The stator of a 175 kW generator sits in a welded steel barrel. At each end of the barrel a heavy iron casting is bolted on, and this part gives the bolts their hold.

Requirements:
- The barrel is 544 mm outside and 532 mm inside. The part sits round its end, flush with the end face.
- Each casting centres itself in the barrel's bore. Its flange is 600 mm outside and 14 mm thick.
- Eight M10 x 30 bolts come through that flange on a 574 mm circle, the first 22.5° from horizontal. They must tighten from the casting's side, with one spanner.
- The casting must sit square to the bore, because the rotor runs with an air gap of only 2 mm.
- Torque through the joint: 1,060 N m running, and an estimated 9,000 N m for a moment in a short circuit.
- Outdoors, sheltered from rain.
- Two per generator, 1,000 a year.

A thin barrel cannot hold threads, so each end gets a flange of S235 plate, cut by laser and welded on.

- **Bore 544.4:** it slips over the 544 barrel with 0.2 all round, ready for welding.
- **Outside 600:** this matches the casting's flange and leaves 8 of steel outside each thread.
- **Thickness 14:** the M10 threads go right through and engage over 1.4 diameters. Nuts are not needed.
- **Load:** in a short circuit each bolt takes 9,000 / 0.287 / 8 = 3.9 kN across its axis.

The ring is faced, drilled and tapped only after it has been welded to the barrel. Welding pulls a flange out of flat, and a tilted casting would set the rotor off centre and use up part of the 2 mm air gap. The plate therefore starts thicker than 14.

The model, in OpenSCAD:

```openscad
// Stator ring.

$fn = 360;

SHELL_ID = 532;
SHELL_T = 6;
SHELL_OD = SHELL_ID + 2 * SHELL_T;
RING_OD = 600;
RING_T = 14;
RING_CIRCLE = 574;

eps = 0.01;

module circled(diameter, count, start = 0) {
    for (k = [0 : count - 1])
        rotate([0, 0, start + 360 * k / count])
            translate([diameter / 2, 0, 0])
                children();
}

module ring(outer, inner, z0, z1) {
    translate([0, 0, z0])
        linear_extrude(height = z1 - z0)
            difference() {
                circle(d = outer);
                circle(d = inner);
            }
}

difference() {
    ring(RING_OD, SHELL_OD + 0.4, 0, RING_T);
    circled(RING_CIRCLE, 8, 22.5)
        translate([0, 0, -eps])
            cylinder(r = 10 / 2, h = RING_T + 2 * eps); // M10
}
```
